Owners lift this dust bin out of a robot vacuum, see how full it is and empty it; it holds 0.2 litres or more, and 100,000 are made a year. Measured from the middle of its well's floor, the well is 137.8 x 113.4 mm at the top, 1.2 mm less at the floor, and 33.4 mm high including the bin's 1.5 mm lid; a fan tower 48 mm across and 27.3 mm high stands 11 mm behind the middle and draws air from above a 133 x 108.6 x 1.6 mm filter frame, which seals round the tower with a foam ring squeezed to 2.6 mm; a like ring at the tower's foot, squeezed as much, seals against the bin's floor. Dirt enters 43.7 mm ahead through a soft oval nozzle, 63.6 x 10.1 mm inside, buttoned on by 3.5 mm studs 38 mm either side, and under a glued rubber flap, while the lid's two latches, 12 mm wide, hook in 11.7 mm below the rim at front and back.

To show its contents the bin is moulded in clear SAN from polished steel, with 1.5 mm walls. Below the rim it steps in by 1.5 mm all round, which forms the ledge that carries the filter frame.

A chimney with a 49.6 mm bore rises from the floor round the fan tower. It ends 2.6 mm below the frame, as the foam ring needs. About (130 x 106 − π x 26²) x 24 mm = 0.28 litres remain, or 0.27 after the inlet.

The inlet rises 9.8 mm above the floor, so dirt lying there can't slide back out. A land beside its mouth gives the flap a place to be glued. As a solid block 3.8 mm thick, 2.5 times the walls, it would sink and slow the moulding, and a slit between it and the front wall, 1.1 mm wide and 9.8 mm deep, would pack with dust and need a frail blade in the mould. So the land runs on to the front wall and is hollowed from below by a pocket 3.3 mm wide and 9.8 mm deep, which leaves 1.5 to 1.8 mm round it. The nozzle's flange overlaps this pocket by 1 mm and has no floor to lie on there, but suction draws the nozzle against its snout. Below the floor, a snout 0.35 mm larger all round than the nozzle's inside stretches the nozzle tight, and a tapered end helps to start it. Two 3.4 mm holes take the studs. Three short ribs at each end, under the step, give the latches an edge to catch.

CAD program (build123d, mm):

```python
"""Bin. The middle of the well's floor is at (0, 1, 33.7); the front is toward -y, and z points up."""

import math
from build123d import *

SIDES = (-1, 1)
DRAFT = 1
RIB_DRAFT = 0.5
PLAY = 0.2  # between the latches and the ribs they catch under
THROAT_Y = -42.7
NOZZLE_L = 66
NOZZLE_W = 12.5
NOZZLE_WALL = 1.2
NOZZLE_STRETCH = 0.35
STUD_X = 38
STUD_D = 3.4
FAN_Y = 12
BIN_W, BIN_L, BIN_Y, BIN_R, BIN_WALL = 136.4, 112, 1, 12, 1.5
BIN_Z, BIN_LEDGE, BIN_TOP, BIN_STEP, RISER_TOP, SNOUT_Z = 33.7, 59.5, 65.5, 1.5, 45, 19
CHIMNEY_R = 24.8
SEAL_T = 4
SEAL_SQUEEZE = 1.4
CHIMNEY_TOP = BIN_LEDGE - SEAL_T + SEAL_SQUEEZE
LATCH_Z = 53.8
LATCH_RIBS = (-4.5, 0, 4.5)


def disc(d, x=0, y=0):
    with BuildSketch() as sketch:
        with Locations((x, y)):
            Circle(d / 2)
    return sketch.sketch


def rect(w, h, x=0, y=0, r=0, turn=0):
    with BuildSketch() as sketch:
        with Locations((x, y)):
            RectangleRounded(w, h, r, rotation=turn) if r else Rectangle(w, h, rotation=turn)
    return sketch.sketch


def span(x0, x1, y0, y1, r=0):
    return rect(abs(x1 - x0), abs(y1 - y0), (x0 + x1) / 2, (y0 + y1) / 2, r)


def oval(length, w, x=0, y=0, turn=0):
    with BuildSketch() as sketch:
        with Locations((x, y)):
            SlotOverall(length, w, rotation=turn)
    return sketch.sketch


def merged(*sketches, less=(), within=None):
    with BuildSketch() as sketch:
        add(list(sketches))
        if less:
            add(list(less), mode=Mode.SUBTRACT)
        if within:
            add(within, mode=Mode.INTERSECT)
    return sketch.sketch


def lean(height, draft=DRAFT):
    return height * math.tan(math.radians(draft))


def drafted(sketches, z0, z1, draft=DRAFT, mode=Mode.ADD):
    """Extrudes one sketch or a list from z0 to z1, up or down, narrowing by the draft."""
    faces = [face for sketch in (sketches if isinstance(sketches, list) else [sketches]) for face in sketch.faces()]
    solids = [extrude(face if face.normal_at().Z > 0 else -face, abs(z1 - z0), taper=draft, mode=Mode.PRIVATE).solid() for face in faces]
    add([(s if (s.center().Z > 0) == (z1 > z0) else s.mirror(Plane.XY)).moved(Pos(0, 0, z0)) for s in solids], mode=mode)


def cored(sketches, z0, z1, draft=DRAFT):
    """A pocket or hole that opens at z0."""
    drafted(sketches, z0, z1, draft, Mode.SUBTRACT)


STUDS = [(s * STUD_X, THROAT_Y) for s in SIDES]


def bin_outline(more=0):
    return rect(BIN_W + 2 * more, BIN_L + 2 * more, 0, BIN_Y, BIN_R + more)


def throat(less=0):
    """The nozzle's outline, or one inside it."""
    return oval(NOZZLE_L - 2 * less, NOZZLE_W - 2 * less, 0, THROAT_Y)


floor = BIN_Z + BIN_WALL
with BuildPart() as tub:
    drafted(bin_outline(), BIN_TOP, BIN_LEDGE - BIN_WALL)
    drafted(bin_outline(-BIN_STEP), BIN_LEDGE, BIN_Z)
    rim = BIN_L / 2 - lean(BIN_TOP - BIN_LEDGE + BIN_WALL)
    drafted([span(x - 0.7, x + 0.7, BIN_Y + s * (rim - 2), BIN_Y + s * rim) for x in LATCH_RIBS for s in SIDES], BIN_LEDGE - BIN_WALL, LATCH_Z + PLAY, RIB_DRAFT)  # the latches catch under these
    cored(bin_outline(-BIN_WALL), BIN_TOP, BIN_LEDGE, RIB_DRAFT)
    cored(bin_outline(-BIN_WALL - BIN_STEP), BIN_LEDGE, floor)
    drafted(disc(2 * (CHIMNEY_R + BIN_WALL), 0, FAN_Y), floor, CHIMNEY_TOP, 0.75)
    cored(disc(2 * CHIMNEY_R, 0, FAN_Y), BIN_Z, BIN_LEDGE, 0.75)
    drafted(merged(throat(0.9), span(-26, 26, THROAT_Y - 9.6, THROAT_Y)), floor, RISER_TOP, RIB_DRAFT)  # the flap's land runs on into the front wall
    cored(span(BIN_WALL - 26, 26 - BIN_WALL, THROAT_Y - 8.85, THROAT_Y - 5.55), BIN_Z, RISER_TOP - BIN_WALL, RIB_DRAFT)  # hollows the land, just ahead of the snout
    drafted(throat(NOZZLE_WALL - NOZZLE_STRETCH), BIN_Z, SNOUT_Z + 2, RIB_DRAFT)
    drafted(throat(NOZZLE_WALL - NOZZLE_STRETCH + lean(BIN_Z - SNOUT_Z - 2, RIB_DRAFT)), SNOUT_Z + 2, SNOUT_Z, 12)  # lead-in
    cored([disc(STUD_D, *p) for p in STUDS], floor, BIN_Z, 0)
    cored(throat(NOZZLE_WALL + 1), RISER_TOP, SNOUT_Z, RIB_DRAFT)

result = tub.part
```
